Outer wall of a rubber-track frame. Datum: y along the track from the machine's middle, z from the ground.

- Inner frame plate: parallel, 137.4 mm inboard.
- Three roller axles: 16 mm studs at y = -168, 0, 168, z = 85, fitted from below; up to 4.1 kN upward each.
- Idler: radius 146 at y = -453, z = 181; track horns come within 38.7 mm of this plate. Its slide rails are welded on from y = -484 to -170; the two plates share 3.3 kN of side force.
- Track slide strip: seat at z = 274, midway between the plates, M6 screws at y = ±90.
- Tension bolt: head at y = -157, z = 181, turned from outside.
- Removable cover: y -215 to 225, z 140 to 261; M6 at (-200, 200), (210, 200), (5, 151).
- Sprocket: radius 162 at y = 477, z = 181, drawn out sideways.
- Gusset below: top at z = 88.
- Mud and water; 150 a year.

Wall and top are one laser-cut S235 sheet, 6.35 mm thick, folded once. The fold replaces a long corner weld, and gives the slide strip its seat.

From y = -285 to 298 the top reaches right across to the inner plate. Beside the idler that would foul the wheel, so there it shrinks to a flange 40 mm wide over the wall. It still stiffens the edge against the side force, and clears the horns by 5 mm.

The axles sit in 16.5 mm slots, open at the bottom, so a roller drops out once its nut is loose. The load pushes each stud up into the closed end: 4,100 / (16 x 6.35) = 40 MPa. Local lobes reach down to z = 66 to surround the studs.

A window of 306 x 80 mm gives a spanner room at the tension bolt. The cover's threads are tapped in the plate. The tail stops at y = 310, 5 mm short of the sprocket's path.

The part in build123d (millimetres):

```python
"""Left side plate. Here x is the brief's y and y is its z; z = 0 is the wall's inner face, and z points inboard."""

from build123d import *

X, Y, Z = Vector(1, 0, 0), Vector(0, 1, 0), Vector(0, 0, 1)
BASE = (Align.CENTER, Align.CENTER, Align.MIN)
CLEAR = {3: 3.4, 4: 4.5, 5: 5.5, 6: 6.6, 8: 9, 10: 11, 12: 13.5, 16: 17, 20: 21}
HULL_W = 405
PAD_T = 15.875
TRACK_W = 160
TRACK_X = 750 / 2 - TRACK_W / 2
TRACK_RI = 146
AXLE_Z = 181
ROLLER_D = 100
ROLLER_Y, ROLLER_Z = (-168, 0, 168), AXLE_Z - TRACK_RI + ROLLER_D / 2
INNER_T, OUTER_T, OUTER_R = 7.94, 6.35, 6.5
INNER_X = HULL_W / 2 + PAD_T
FRAME_X = INNER_X + INNER_T
FRAME_IN = 2 * (TRACK_X - FRAME_X)
FRAME_LOW, FRAME_TOP, FRAME_NOSE, FRAME_TAIL = 88, 274, -552, 310
NOSE_CUT = (50, 48), (42, 22)  # lower and upper corner of the side plate
WEB_Y = (-285, 298)
FOLD_FROM, FOLD_W = -492, 40  # beside the idler the top web runs on as a narrow flange
SLOT_PLAY, LOBE_LOW, LOBE_W = 0.5, 66, (44, 84)
WINDOW_Y, WINDOW_Z = (-156, 150), (163, 243)
COVER_SCREWS = [(-200, 200), (210, 200), (5, 151)]
GUIDE_SCREW_Y = (-90, 90)


def outline(points, radii=(), plane=Plane.XY):
    """A polygon; radii gives the fillet of each corner in turn."""
    with BuildSketch() as sketch:
        with BuildLine():
            Polyline(*points, close=True)
        make_face()
        for point, radius in zip(points, radii):
            if radius:
                fillet(sketch.vertices().sort_by_distance((*point, 0))[0], radius)
    face = sketch.face()
    return plane * (face if face.normal_at().Z > 0 else -face)


def beside(points, t):
    """The polyline that runs t to the left of the given one."""
    ways = [(Vector(b) - Vector(a)).normalized() for a, b in zip(points, points[1:])]
    normals = [Z.cross(way) for way in ways]
    pairs = zip(normals[:1] + normals, normals + normals[-1:])
    return [tuple(Vector(p) + (m + n) * (t / (1 + m.dot(n))))[:2] for p, (m, n) in zip(points, pairs)]


def folded(points, t, r, plane):
    """The section of sheet whose outside follows the points, turning left at each bend."""
    bends = len(points) - 2
    return outline([*points, *beside(points, t)[::-1]], [0, *[r + t] * bends, 0, 0, *[r] * bends], plane)


def window(xs, ys, r, plane=Plane.XY):
    return outline([(xs[0], ys[0]), (xs[1], ys[0]), (xs[1], ys[1]), (xs[0], ys[1])], [r] * 4, plane)


def rounds(points, d, z0, z1, plane=Plane.XY, mode=Mode.ADD):
    """Cylinders along the plane's normal, from z0 to z1."""
    with Locations(*[plane.location * Pos(x, y, min(z0, z1)) for x, y in points]):
        Cylinder(d / 2, abs(z1 - z0), align=BASE, mode=mode)


def holes(points, d, z0, z1, plane=Plane.XY):
    rounds(points, d, z0, z1, plane, Mode.SUBTRACT)


def blocks(points, w, h, z0, z1, plane=Plane.XY, mode=Mode.ADD):
    with Locations(*[plane.location * Pos(x, y, min(z0, z1)) for x, y in points]):
        Box(w, h, abs(z1 - z0), align=BASE, mode=mode)


def axle_slots(t, width, seat):
    """Lobes with slots that take the roller axles from below; seat is the diameter that bears in the slot's end."""
    for y in ROLLER_Y:
        lobe = [(y + s * w / 2, z) for s, w, z in ((-1, LOBE_W[0], LOBE_LOW), (1, LOBE_W[0], LOBE_LOW), (1, LOBE_W[1], FRAME_LOW), (-1, LOBE_W[1], FRAME_LOW))]
        extrude(outline(lobe, [8, 8]), t)
    arch = Solid.make_cylinder(seat / 2, t) & Solid.make_box(width, seat, t).translate((-width / 2, 0, 0))
    add([Pos(y, ROLLER_Z) * arch for y in ROLLER_Y], mode=Mode.SUBTRACT)
    blocks([(y, (ROLLER_Z + LOBE_LOW) / 2) for y in ROLLER_Y], width, ROLLER_Z - LOBE_LOW, 0, t, mode=Mode.SUBTRACT)


def make_right_side_plate():
    (low_run, low_rise), (high_run, high_rise) = NOSE_CUT
    relief, root = 5, FRAME_TOP - OUTER_T - OUTER_R - 3
    points = [(FRAME_NOSE, FRAME_LOW + low_rise), (FRAME_NOSE + low_run, FRAME_LOW), (FRAME_TAIL, FRAME_LOW), (FRAME_TAIL, root), (FOLD_FROM - relief, root)]
    points += [(FOLD_FROM - relief, FRAME_TOP), (FRAME_NOSE + high_run, FRAME_TOP), (FRAME_NOSE, FRAME_TOP - high_rise)]
    web_plane = Plane((FOLD_FROM, 0, 0), x_dir=Y, z_dir=X)
    with BuildPart() as part:
        extrude(outline(points, [30, 30, 10, 4, 2, 3, 40, 30]), OUTER_T)
        extrude(folded([(FRAME_TOP, -FRAME_IN), (FRAME_TOP, OUTER_T), (root, OUTER_T)], OUTER_T, OUTER_R, web_plane), WEB_Y[1] - FOLD_FROM)
        extrude(window((FRAME_NOSE, WEB_Y[0]), (-2 * FRAME_IN, OUTER_T - FOLD_W), 30, Plane.XZ.offset(-FRAME_TOP)), OUTER_T, mode=Mode.SUBTRACT)
        extrude(window(WINDOW_Y, WINDOW_Z, 10), OUTER_T, mode=Mode.SUBTRACT)
        axle_slots(OUTER_T, 16 + SLOT_PLAY, 16 + SLOT_PLAY)
        holes(COVER_SCREWS, 6, 0, OUTER_T)
        holes([(y, -FRAME_IN / 2) for y in GUIDE_SCREW_Y], CLEAR[6], -FRAME_TOP, OUTER_T - FRAME_TOP, Plane.XZ)
    return part.part


with BuildPart() as part:
    add(make_right_side_plate())
    mirror(about=Plane.XY, mode=Mode.REPLACE)

result = part.part
```
